- A toy in hinged segments curls into a wheel. This piece bridges the gap in the rim between two segments.
- Datum: its pivot pin, 2.5 mm, between eyes 20.4 mm apart; link level, X toward its free end, Y left.
- The free end slides on two ledges of the next segment, 5.8 to 10.3 mm either side of centre, on an arc of 78.6 mm radius. Contact is 97.5 mm from the pin. The rails beside it are 20.6 mm apart.
- Curled, its back should follow the 86 mm rim within a few millimetres, at either of the two hinges.
- A torsion spring (bore 5.2, length 4.4, front leg 7 mm) sits on the pivot at the right and presses the free end down with 9 to 24 N·mm.
- A lug on the left eye, beyond Y 6.6, hangs 4.8 to 7 mm below the pin, its near face 2 degrees forward of vertical. The link must stop there when lifted 45 degrees.
- The rolling toy may rest on it: 5.6 N.
- 200,000 a year.

The link is an arched channel of white ABS, open below, with 1.6 mm walls. The back's arc has a radius of 88.8 mm, placed so that it stays within about 3 mm of the rim when curled, at either hinge. It is 19.2 mm wide at both ends, to run between the rails, and narrows to about 11 mm between them.

With 5.6 N at mid span the moment is 5.6 x 97.5 / 4 = 137 N·mm. The channel is about 6 mm deep there, which gives some 6 MPa.

Two round feet of 2 mm radius slide on the ledges, so the contact stays a clean line as the angle changes. A tip left solid above them, from X 95.3 on, would be up to 8 mm deep against walls of 1.6 mm: its back would sink, and it would cool long after the walls. So the hollow runs on into the tip and leaves 1.6 mm walls there too, with each foot as the rounded lower edge of a side wall, from Y 8 to 9.6 on either side. The hub is 9 mm across and bored 2.7. With a solid root in front of it, that would make a lump nearly 5 mm thick under the back, which would sink too: it is cored from below between Y -3.5 and 6.6, to a 1.6 mm skin, so that the pin runs in the hub's two ends. The hub stops short on the right, where a 4.7 mm sleeve carries the spring, and a small shelf takes the spring's front leg. Under the hub's left end a heel of 6.3 mm radius meets the lug at 45 degrees of lift, before a curious child can overwind the spring.

The model, in CadQuery:

```python
"""Back link."""

import math
import cadquery as cq

DRAFT = 1
PIN_DRAFT = 0.6
EYE_PIN_D = 2.5
LINK_FOOT, LINK_FOOT_R, LINK_HUB_R = 97.5, 2, 4.5
LINK_ARC, LINK_R, LINK_WALL = (50, -69), 88.8, 1.6
LINK_EDGE = [(18, 6.8), (50, 13.7), (LINK_FOOT - LINK_FOOT_R - 0.3, 0.9)]  # its lower edge
LINK_PLAN = [(-6, 9.6), (16, 9.6), (36, 6.2), (62, 5.6), (74, 9.6), (98.5, 9.6), (103, 4.8)]
LINK_NOTCH, LINK_SLEEVE_D = (10, -5.2), 4.7  # room for the spring beside the hub, and the sleeve that carries it
COIL_R = 2.9
COIL_WIRE = 0.6
COIL_LEG = 7
HEEL, HEEL_R, HEEL_Y = 47, 6.3, 6.6  # a heel of so many degrees under the hub's left end, which meets a lug on the eye


def tan(degrees):
    return math.tan(math.radians(degrees))


def outline(corners, inset, z):
    """The corners (x, y) at height z, moved in by inset."""
    points = [cq.Vector(x, y, 0) for x, y in corners]
    way = math.copysign(1, sum(a.cross(b).z for a, b in zip(points, points[1:] + points[:1])))
    moved = []
    for k, point in enumerate(points):
        come = (point - points[k - 1]).normalized()
        go = (points[(k + 1) % len(points)] - point).normalized()
        scale = way * inset / (1 + come.dot(go))
        moved.append(cq.Vector(point.x - (come.y + go.y) * scale, point.y + (come.x + go.x) * scale, z))
    return moved


def both(half):
    """The whole of a plan whose left half is given."""
    return half + [(x, -y) for x, y in reversed(half) if y]


def oblong(x0, x1, y0, y1):
    return [(x0, y0), (x1, y0), (x1, y1), (x0, y1)]


def prism(corners, start, end, lean, inset=0.0, level=None):
    """A prism along Z whose sides lean in toward its end. It has the plan's size at level, or at its start."""
    neutral = start if level is None else level
    slope = math.copysign(tan(lean), end - start)
    first, last = [outline(corners, inset + (z - neutral) * slope, z) for z in (start, end)]
    sides = [[first[k - 1], first[k], last[k], last[k - 1]] for k in range(len(first))]
    faces = [cq.Face.makeFromWires(cq.Wire.makePolygon(points, close=True)) for points in [first, last, *sides]]
    return cq.Workplane(obj=cq.Solid.makeSolid(cq.Shell.makeShell(faces)))


def cylinder(centre, radius):
    """A long cylinder along Y, through centre = (x, z)."""
    return cq.Workplane("XZ", origin=(centre[0], 0, centre[1])).circle(radius).extrude(20, both=True)


def turned(profile):
    """A revolve of corners (radius, y) about the Y axis."""
    return cq.Workplane("XY").polyline(profile).close().revolve(360, (0, 0, 0), (0, 1, 0))


def link_body(inset=0.0):
    """The arched strip of a back link, filled."""
    return prism(both(LINK_PLAN), -8, 25, DRAFT, inset, level=0).intersect(cylinder(LINK_ARC, LINK_R - inset))


def under_link():
    """All that lies below a back link's lower edge, which bulges into the round feet."""
    knee, top, heel = LINK_EDGE
    below = (
        cq.Workplane("XZ")
        .moveTo(*knee)
        .threePointArc(top, heel)
        .lineTo(heel[0] + 0.1, 0)
        .lineTo(140, 0)
        .lineTo(140, -50)
        .lineTo(-40, -50)
        .lineTo(-40, 0)
        .lineTo(LINK_HUB_R, 0)
        .close()
        .extrude(80, both=True)
    )
    return below.cut(cylinder((LINK_FOOT, 0), LINK_FOOT_R))


def link_room():
    """The hollow, open below. It runs on into the tip, and into the hub between its two ends."""
    (x, y), hub, core = LINK_NOTCH, LINK_HUB_R + 0.2, LINK_HUB_R - LINK_WALL
    rear, tip = 0.1 - core, 110
    plan = [(rear, y + 1.7), (x + 1.6, y + 1.7), (x + 1.6, -20), (tip, -20), (tip, 20), (hub, 20), (hub, HEEL_Y), (rear, HEEL_Y)]
    return prism(plan, -8, 25, DRAFT, level=0).intersect(link_body(LINK_WALL).union(cylinder((0, 0), core)))


def link_notch():
    return prism(oblong(-10, LINK_NOTCH[0], -15, LINK_NOTCH[1]), 12, -8, DRAFT, level=0)


body = link_body().faces("%CYLINDER").edges().filter(lambda e: abs(e.Center().y) > 1).chamfer(0.9)

crest = prism(both([(23, 2.6), (32, 2.2)]), 10, 25, 3, level=17).intersect(cylinder(LINK_ARC, LINK_R + 1.4))
panel = prism(both([(73.5, 0), (83, 8), (96.5, 8), (101, 3.6)]), 1, 25, DRAFT, level=10).intersect(cylinder(LINK_ARC, LINK_R + 0.5))
body = body.union(crest).union(panel)

behind = cq.Workplane("XZ").polyline(oblong(-10, 0, -10, 20)).close().extrude(80, both=True)
body = body.cut(behind).cut(under_link()).cut(link_notch())

half = LINK_PLAN[0][1]
hub = (
    turned([(0, LINK_NOTCH[1] - 0.3), (LINK_HUB_R, LINK_NOTCH[1] - 0.15), (LINK_HUB_R, half + 0.15), (0, half + 0.3)])
    .edges("%CIRCLE")
    .fillet(0.3)
)
sleeve_r, sleeve_length = LINK_SLEEVE_D / 2, half + 0.3 + LINK_NOTCH[1]
sleeve = turned(
    [
        (0, LINK_NOTCH[1]),
        (sleeve_r, LINK_NOTCH[1]),
        (sleeve_r - sleeve_length * tan(PIN_DRAFT), LINK_NOTCH[1] - sleeve_length),
        (0, LINK_NOTCH[1] - sleeve_length),
    ]
)
body = body.union(hub).union(sleeve)
body = body.cut(link_room())  # after the hub, which it cores too

sector = cq.Workplane("XZ").polyline([(0, 0), (-9, 0), (-9, -9 * tan(HEEL))]).close().extrude(20, both=True)
heel = cylinder((0, 0), HEEL_R).intersect(sector).intersect(prism(oblong(-9, 9, HEEL_Y, half), 0, -9, DRAFT))
body = body.union(heel)

# seat of the spring's front leg
shelf = COIL_R - COIL_WIRE / 2
seat = (
    cq.Workplane("XZ", origin=(0, LINK_NOTCH[1] + 0.6, 0))
    .polyline([(3.8, 1), (COIL_LEG + 0.5, 1.4), (COIL_LEG + 0.5, shelf), (3.8, shelf)])
    .close()
    .extrude(2.2)
)
body = body.union(seat)

# a straight hole along Y, with a lead-in at each end
r, end, lead = (EYE_PIN_D + 0.2) / 2, half + 0.3, 0.3
bore = turned([(0, -end), (r + lead, -end), (r, -end + lead), (r, end - lead), (r + lead, end), (0, end)])

result = body.cut(bore)
```
